Two signal lamps sit on a circuit board inside a window cleaning robot, and the user has to see them on top of the housing. This part brings their light there. Heights are from the board's upper face.

- Lamps and housing holes share two vertical axes, 7 mm apart. The holes are 1.9 mm across.
- The housing's top lies at 11.2 mm over the first lamp and falls at 8° toward the second. Its wall is 2.5 mm thick, measured vertically.
- The light must end flush with the top.
- Keep the lowest 1.5 mm over the board free for the lamps.
- The ceiling is free for 3.5 mm beyond each hole's axis along the row, and for 5 mm to each side.
- It is fitted from below, and splashes must not push it out of place.
- Yearly need: 100,000.

Both lamps are served by one clear polycarbonate moulding, so there is one piece to place and it can't turn.

Two 1.8 mm pins fill the 1.9 mm holes and end flush with the sloping top. Under the ceiling a bridge joins them, 1.4 mm thick, 4.4 mm wide and 11.4 mm long. It follows the 8° slope, so it lies flat against the ceiling and gives a face for glue.

Below the bridge, each pin continues as a leg that ends 1.8 mm above the board, just clear of the lamp. The legs are thicker than the pins, about 2.1 mm at the foot, to catch more light. They taper by 1.5° a side to leave the mould. The mould parts along the sloping bridge.

The price of a single piece is that some light can cross the bridge to the other pin.

CAD program (build123d, mm):

```python
"""Light pipe. Two pins on a bridge that is glued to the ceiling; their feet stand over the lamps.
Z counts from the window glass: the board's upper face is at Z = 54.5."""

import functools
import math
from build123d import *

DRAFT = 0.7  # degrees, where no other angle is given; the legs have 1.5
SHELL_L, SHELL_W, SHELL_WALL = 267, 131, 2.5
TOP_Z = 76
ROOF_SLOPE = 0.145
CREST = 28
CROWN_R = 400
LAMP_YS, LAMP_D = (-95, -102), 1.8
BOARD_T = 1.6
SMALL_Z = 52.9


def peg(at, d, z0, z1, angle=DRAFT):
    """A boss or a cored hole, d across at z0, narrowing toward z1."""
    high = abs(z1 - z0)
    return Solid.make_cone(d / 2, d / 2 - high * math.tan(math.radians(angle)), high, Plane((*at, z0), z_dir=(0, 0, z1 - z0)))


def pin(at, d, z0, z1):
    """A plain round."""
    return Solid.make_cylinder(d / 2, abs(z1 - z0), Plane((*at, min(z0, z1))))


def roof(y):
    """Height of the top on the centre line."""
    return TOP_Z - ROOF_SLOPE * (math.hypot(y, CREST) - CREST)


@functools.cache
def crown(inset):
    """All that lies under the top face, lowered by inset."""
    reach, half = SHELL_L / 2 + 6, SHELL_W / 2 + 6
    with BuildPart() as under:
        for y in (reach * k / 7 for k in range(-7, 8)):
            with BuildSketch(Plane.XZ.offset(-y)):
                with BuildLine():
                    top, fall = roof(y) - inset, half * half / (2 * CROWN_R)
                    arch = Bezier((-half, top - fall), (0, top + fall), (half, top - fall))
                    Polyline(arch @ 1, (half, -1), (-half, -1), arch @ 0)
                make_face()
        loft()
    return under.part


SMALL_TOP_Z = SMALL_Z + BOARD_T
PIPE_FOOT_Z = SMALL_TOP_Z + 1.8
PIPE_Y = sum(LAMP_YS) / 2

with BuildPart() as bridge:
    with BuildSketch():
        with Locations((0, PIPE_Y)):
            SlotCenterToCenter(LAMP_YS[0] - LAMP_YS[1], 4.4, rotation=90)
    extrude(amount=TOP_Z)
    add(crown(SHELL_WALL + 1.4), mode=Mode.SUBTRACT)
    add([peg((0, y), 2.6, roof(y), PIPE_FOOT_Z, 1.5) for y in LAMP_YS])
    add(crown(SHELL_WALL), mode=Mode.INTERSECT)
with BuildPart() as pipe:
    add([pin((0, y), LAMP_D, roof(y) - SHELL_WALL - 1, TOP_Z) for y in LAMP_YS])
    add(crown(0), mode=Mode.INTERSECT)
    add(bridge.part)

result = pipe.part
```
